The neck of a robot's welding torch brings current, shielding gas and wire from the torch body to the tip. It has to carry 250 A and 15 l/min of gas, round a wire liner 4 mm thick.

The torch body's axis and the tip's axis cross at an angle of 33°; take that crossing as datum. The body's seat is 42 mm before it, the tip holder's seat 110 mm after it. Both neighbours have sockets 12 mm deep with an M14 × 1 thread, and current passes through the seats at their ends. An insulating sleeve with a bore of 14.3 mm and a metal jacket over it follow the neck round the bend. The wire must feed without catching.

Arc heat and spatter act on the outside. 400 torches a year.

Current decides the material: copper. The sleeve and the threads set the outside at 14 mm. An 8 mm bore leaves 38 mm² round the liner, so 15 l/min flows at 6.6 m/s, and 3 mm of wall remains for the thread. Under the thread about 78 mm² of copper carries 250 A at 3.2 A/mm². Over its length of 151 mm the neck loses about 1.6 W to its own resistance, so the arc is what heats it.

It is thick-walled tube, threaded for 13 mm at both ends and bent once. A 40 mm radius on the centreline guides the wire gently and leaves 30 mm straight at the short end, more than the thread needs. The wall is thick enough to hold its shape at that radius.

The metal jacket can't pass a finished bend, so sleeve and jacket are slid on straight and all three are bent as one.

The model, in CadQuery:

```python
"""Torch neck. The torch body's axis is z, with the tip's end down; the crossing of the two axes lies at z = -70."""

import math
import cadquery as cq

TORCH_BOTTOM = -40
NECK_D = 14
NECK_BORE = 8
NECK_SOCKET = 12
NECK_BEND_Z = -70
NECK_ANGLE = 33
NECK_BEND_R = 40
NECK_RUN = 110


class Tube:
    """One of the neck's tubes: its diameters, the level at which it starts, and its run from the bend."""

    def __init__(self, d, bore, start, run):
        self.d = d
        self.bore = bore
        self.start = start
        self.run = run


NECK = Tube(NECK_D, NECK_BORE, TORCH_BOTTOM + NECK_SOCKET, NECK_RUN)
NECK_WAY = (math.sin(math.radians(NECK_ANGLE)), -math.cos(math.radians(NECK_ANGLE)))  # x, z
tube = NECK

# from the crossing of the axes to each end of the bend
bend_run = NECK_BEND_R * math.tan(math.radians(NECK_ANGLE / 2))

path = (
    cq.Workplane("XZ")
    .moveTo(0, tube.start)
    .lineTo(0, NECK_BEND_Z + bend_run)
    .tangentArcPoint((NECK_WAY[0] * bend_run, NECK_BEND_Z + NECK_WAY[1] * bend_run), relative=False)
    .lineTo(NECK_WAY[0] * tube.run, NECK_BEND_Z + NECK_WAY[1] * tube.run)
)

neck = (
    cq.Workplane("XY", origin=(0, 0, tube.start))
    .circle(tube.d / 2)
    .circle(tube.bore / 2)
    .sweep(path)
)

result = neck
```
